A drone's 20 L polyethylene spray tank is filled through this part, which also carries its screw cap; 3,000 are needed a year. From the tank's flat land, 108 mm across, the mouth below is a 96 mm hole in a 3 mm wall; the cap has a 105 x 4 mm thread between 13 and 20 mm above the land, its skirt ends 4 mm above it, and its gasket, 88 mm inside and 100.7 mm outside, seals at 26 mm. It must stay tight against sloshing farm chemicals and survive many openings by hand.

The joint to the tank must not leak or come loose, so I use the tank's own material, HDPE, and spin-weld the neck in. A spigot 3 mm long and 0.04 mm larger than the mouth melts into its edge. A 106 x 2 mm flange welds to the land, and stays below the cap's skirt.

At 3,000 a year I turn the neck from thick-walled pipe in one chucking, which needs no mould and wastes little from the middle.

The bore is 90 mm, wide enough for quick filling. The wall above the flange is 99.8 mm outside, so 4.9 mm thick, and its flat end at 26 mm gives the gasket a broad seat.

The thread stands out only between 13 and 20 mm, where the cap has its own. The cap is thus free after 7 / 4 = 1.75 turns. A short cone above the thread leads it on.

The part in build123d (millimetres):

```python
"""Filler neck. Spin-welded into the tank's mouth, by its spigot and its flange."""

from build123d import *

tank_wall = 3
neck_thread = 105
neck_h = 26
neck_mouth = 96
neck_bore, neck_root_d, neck_flange, neck_thread_z = 90, 99.8, (106, 2), (13, 20)


def turning(corners):
    return 1 if sum(a[0] * b[1] - b[0] * a[1] for a, b in zip(corners, [*corners[1:], corners[0]])) > 0 else -1


def outline(corners, plane=Plane.XY):
    """A polygon; a corner with a third number is rounded to that radius."""
    with BuildSketch(plane) as sketch:
        Polygon(*[c[:2] for c in corners[::turning(corners)]], align=None)
        for c in corners:
            if len(c) > 2 and c[2]:
                fillet(sketch.vertices().sort_by_distance((c[0], c[1], 0))[0], c[2])
    return sketch.sketch


def half_section(corners):
    """Radius and height of a round piece, for a revolve about z."""
    return outline(corners, Plane.XZ)


neck_outside = [(neck_root_d / 2, neck_h), (neck_root_d / 2, neck_thread_z[1] + 2), (neck_thread / 2, neck_thread_z[1]), (neck_thread / 2, neck_thread_z[0]), (neck_root_d / 2, neck_thread_z[0]),
                (neck_root_d / 2, neck_flange[1]), (neck_flange[0] / 2, neck_flange[1]), (neck_flange[0] / 2, 0)]
weld_grip = 0.04  # a spigot rubs in its mouth, and melts into it

spigot = (neck_mouth + weld_grip) / 2
with BuildPart() as neck:
    revolve(half_section([(neck_bore / 2, neck_h), *neck_outside, (spigot, 0), (spigot, -tank_wall), (neck_bore / 2, -tank_wall)]), Axis.Z)

result = neck.part
```
